Upper half of a gear housing under a stack of 120 mm discs. Datum: stack axis, y rearward, z = 0 at the joint with the lower half (168 mm wide, y −72 to 118).

Screws come up at (±34, −64) and (±30, 108) through a floor at z −6. Dowels, 3 mm, end at z 13 with gear hubs to 9.8: three at radius 76.8, at 90°, 218.6° and −38.6°; two at (41.3, 61.3) and (53.3, 69.7). The first three carry wheels of radius 18.7, up to z 11, that reach into the stack. A sensor, 9 wide, looks in at 150°, z 3.5 to 8. The motor's top is at z 16.4, x 67.7, y 81.5 to 112. Its two wires leave through the rear wall at x 67.7 ±8, z 7, and two sensor leads at x −45 ±5, z 4. The lower half has a collar of its own round the discs, 125.6 mm outside, up to z 0.6. A deck lies at z 21, open over the discs and 15 mm round each rod.

Three 100 mm rods with 9.8 x 20 D spigots stand at radius 68, at 90°, 210° and 330°. The stack reaches z 140. 3,000 yearly.

The rods set the height: to reach past 140 mm with 100 mm rods, their bases end at 41.5 mm. The bases are 14 mm posts moulded in one with the cover, each with a D-shaped socket that keeps its rod from turning, and three gussets at the foot.

The disc hole is 121.8 mm at its narrowest and widens upward by its draft. Lead-ins at its mouth and on the bases leave no ledge on which a disc could hang. A collar hangs down round the hole, with windows for the three wheels and the sensor.

Bosses under the roof take the dowels' upper ends in 3.2 mm bores and leave the gears 0.5 mm of end play. The 2 mm roof is raised over the motor and holds it down. Four long bosses reach the lower floor for the screws. ABS, moulded with 1° of draft on the outer walls and 0.6° on posts, bosses and collar.

CAD program (build123d, mm):

```python
"""Feeder cover. The joint with the lower half, z = 0 in the brief, lies at z = 163 here; x and y are the same."""

from math import cos, radians, sin, tan
from build123d import *

SIDES = (1, -1)
CUT = Mode.SUBTRACT
INNER_WALL = 2
DRAFT = 1
FINE_DRAFT = 0.6
RUN, END_PLAY = 0.2, 0.5  # on a running diameter, and along it
BOSS_D = 5.8
PILOT_D = 2.3
ROD_CIRCLE, ROD_ANGLES = 68, (90, 210, 330)
ROD_BASE_D = 14
ROD_BASE_TOP = 204.5
ROD_D = 12
SPIGOT_D = 10
SPIGOT_FLAT = 3.7
GUSSET_R, GUSSET_H, GUSSET_ANGLES = 16, 3.6, (-55, 0, 55)
FRAME_TOP = 155
FEEDER_HALF, FEEDER_FRONT, FEEDER_BACK, FEEDER_CORNERS = 84, -72, 118, (13, 6)
FEEDER_SPLIT, FEEDER_TOP, FEED_HOLE_D, COLLAR_D = 163, 180, 121.8, 125.6
FEEDER_FLOOR, FEEDER_ROOF = FRAME_TOP + INNER_WALL, FEEDER_TOP - INNER_WALL
COVER_SCREWS = [(s * x, y) for s in SIDES for x, y in ((34, -64), (30, 108))]
RING_MODULE, RING_TEETH, WHEEL_TEETH, DRIVER_TEETH = 0.8, 168, 24, 16
STEP_MODULE, STEP_TEETH, STEP_PINION_TEETH = 0.8, 24, 12
DRIVER_SHIFT = 0.4
STEP_PINION_SHIFT = 0.3
WORM_MODULE = 0.6
WORM_WHEEL_TEETH = 36
WORM_PITCH_D = 7.2
WHEEL_CIRCLE = RING_MODULE * (RING_TEETH + WHEEL_TEETH) / 2
WHEEL_ANGLES = [90 + k * 60 * 360 / RING_TEETH for k in (0, 1, -1)]  # sixty ring teeth apart, so that all three keep one phase
STEP_ANGLE, WORM_WHEEL_ANGLE = 56, 35
GEAR_Z = 160
GEAR_W = 4.2
HUB_TOP = 172.8
GEAR_PIN = (3, 20)
THREAD_R = 18.7
WHEEL_TOP = 174
STEP_TOP = GEAR_Z + 2 * GEAR_W
WORM_WHEEL_Z = STEP_TOP + END_PLAY + 0.1
MOTOR = (24.2, 30.5, 18.3)
MOTOR_Y = 81.5
MOTOR_Z = WORM_WHEEL_Z + 1.2


def polar(r, angle, centre=(0, 0)):
    return centre[0] + r * cos(radians(angle)), centre[1] + r * sin(radians(angle))


def slope(angle):
    return tan(radians(angle))


def outline(points, radius=0):
    """A closed outline through points; a third number rounds that corner."""
    with BuildSketch() as sketch:
        with BuildLine():
            Polyline(*[p[:2] for p in points], close=True)
        make_face()
        for p in points:
            if r := p[2] if len(p) > 2 else radius:
                fillet(sketch.vertices().sort_by_distance((*p[:2], 0))[0], r)
    return sketch.face()


def rectangle(x0, x1, y0, y1, radius=0):
    return outline([(x0, y0), (x1, y0), (x1, y1), (x0, y1)], radius)


def both_sides(points):
    """The points of a right half, and their mirror images back again."""
    return [*points, *((-p[0], *p[1:]) for p in reversed(points))]


def circle(d, at=(0, 0)):
    return Pos(*at) * Face(Wire.make_circle(d / 2))


def rise(face, z0, z1, taper=0, mode=Mode.ADD, plane=Plane.XY):
    """Extrudes a face from z0 to z1 of a plane; with taper, its draft, it narrows on the way."""
    way = 1 if z1 > z0 else -1
    with BuildPart() as feature:
        extrude(face, abs(z1 - z0), dir=(0, 0, way))
        if taper:
            draft(feature.faces().filter_by(lambda f: abs(f.normal_at().Z) < 0.5), Plane(origin=(0, 0, 0), z_dir=(0, 0, way)), taper)
    return put(plane.offset(z0) * feature.part, mode)


def put(shape, mode):
    """Adds a shape to the piece that is being built, or cuts it away; PRIVATE only hands it back."""
    return shape if mode == Mode.PRIVATE else add(shape, mode=mode)


def boss(at, root, tip, d=BOSS_D, mode=Mode.ADD, plane=Plane.XY):
    """A drafted round boss, d across at its tip."""
    return rise(circle(d + 2 * abs(tip - root) * slope(FINE_DRAFT), at), root, tip, FINE_DRAFT, mode, plane)


def bore(at, mouth, floor, d, plane=Plane.XY, lead=0.3, drafted=False):
    """A round hole with a lead-in; a long one is drafted."""
    way = 1 if floor > mouth else -1
    rise(circle(d, at), mouth, floor, FINE_DRAFT if drafted or abs(floor - mouth) > 5.5 * d else 0, CUT, plane)
    if lead:
        rise(circle(d + 2 * lead, at), mouth, mouth + way * (lead + 0.1), 45, CUT, plane)


def d_hole(d, flat):
    with BuildSketch() as sketch:
        Circle(d / 2)
        with Locations((0, flat)):
            Rectangle(d, d, mode=CUT)
    return sketch.face()


ROD_PLACES = [polar(ROD_CIRCLE, a) for a in ROD_ANGLES]
WHEELS = [polar(WHEEL_CIRCLE, a) for a in WHEEL_ANGLES]
STEP_AT = polar(RING_MODULE * ((RING_TEETH + DRIVER_TEETH) / 2 + DRIVER_SHIFT), STEP_ANGLE)
WORM_WHEEL_AT = polar(STEP_MODULE * ((STEP_TEETH + STEP_PINION_TEETH) / 2 + STEP_PINION_SHIFT), WORM_WHEEL_ANGLE, STEP_AT)
WORM_X = WORM_WHEEL_AT[0] + (WORM_MODULE * WORM_WHEEL_TEETH + WORM_PITCH_D) / 2
GEAR_PINS = [*WHEELS, STEP_AT, WORM_WHEEL_AT]
RIM_SENSOR_R = COLLAR_D / 2 + 0.4
STACK_SENSOR = (polar(RIM_SENSOR_R, 150), 330, 166.5)
LEAD_NOTCH_XS = (-45, WORM_X)


def cassette(inset=0):
    front_r, back_r = (r - inset for r in FEEDER_CORNERS)
    return outline(both_sides([(FEEDER_HALF - inset, FEEDER_FRONT + inset, front_r), (FEEDER_HALF - inset, FEEDER_BACK - inset, back_r)]))


def collar_windows(mode, grow=0):
    """For the wheels and for the stack's sensor."""
    for at in WHEELS:
        boss(at, GEAR_Z, WHEEL_TOP + 1 + grow, 2 * (THREAD_R + 0.6 + grow), mode)
    rise(Rot(0, 0, STACK_SENSOR[1] + 180) * rectangle(55, 65, -5.2 - grow, 5.2 + grow), GEAR_Z, STACK_SENSOR[2] + 5 + grow, DRAFT, mode)


def lead_notches(mode, grow=0):
    for x in LEAD_NOTCH_XS:
        rise(rectangle(x - 11.5 - grow, x + 11.5 + grow, FEEDER_BACK - 4, FEEDER_BACK + 1), FEEDER_SPLIT, MOTOR_Z + 2.4 + grow, 3, mode)


with BuildPart() as collar:
    boss((0, 0), FEEDER_ROOF, GEAR_Z + GEAR_W, COLLAR_D)
    collar_windows(CUT)
with BuildPart() as cover:
    rise(cassette(), FEEDER_SPLIT, FEEDER_TOP, DRAFT)
    rise(cassette(INNER_WALL), FEEDER_SPLIT, FEEDER_ROOF, DRAFT, CUT)
    add(collar.part)
    # lead-ins at the hole's mouth and at the tops of the rod bases leave no ledge for a disc to hang on
    rise(circle(FEED_HOLE_D + 3.2), FEEDER_TOP, FEEDER_ROOF - 0.5, 35, CUT)
    for at, a in zip(ROD_PLACES, ROD_ANGLES):
        rise(circle(36, at), FEEDER_ROOF, FEEDER_ROOF - 1.2, 30)
        boss(at, FEEDER_ROOF - 1, ROD_BASE_TOP, ROD_BASE_D)
        for turn in GUSSET_ANGLES:
            rise(Pos(*at) * Rot(0, 0, a + turn) * rectangle(SPIGOT_D / 2 + 1, GUSSET_R, -1.1, 1.1), FEEDER_TOP, FEEDER_TOP + GUSSET_H, DRAFT)
        rise(Pos(*at) * Rot(0, 0, a + 90) * d_hole(SPIGOT_D, SPIGOT_D / 2 + SPIGOT_FLAT), ROD_BASE_TOP, FEEDER_TOP, FINE_DRAFT, CUT)
    boss((0, 0), ROD_BASE_TOP, GEAR_Z + GEAR_W, FEED_HOLE_D, CUT)
    rise(circle(2 * ROD_CIRCLE - ROD_D + RUN), ROD_BASE_TOP, ROD_BASE_TOP - 3, 20, CUT)
    for at in GEAR_PINS:
        boss(at, FEEDER_ROOF, HUB_TOP + END_PLAY, 6)
        bore(at, HUB_TOP + END_PLAY, FEEDER_ROOF - 1.3, GEAR_PIN[0] + RUN)
    for at in COVER_SCREWS:
        boss(at, FEEDER_ROOF, FEEDER_FLOOR, BOSS_D - 0.2)
        bore(at, FEEDER_FLOOR, FEEDER_ROOF, PILOT_D)
    # the roof is raised over the motor, and holds it down
    for wall, mode in ((INNER_WALL, Mode.ADD), (0, CUT)):
        rise(rectangle(WORM_X - 10 - wall, WORM_X + 10 + wall, MOTOR_Y - END_PLAY - wall, MOTOR_Y + MOTOR[1] + END_PLAY + wall), FEEDER_ROOF + wall, MOTOR_Z + MOTOR[2] / 2 + wall, DRAFT, mode)
    lead_notches(CUT)

result = cover.part
```
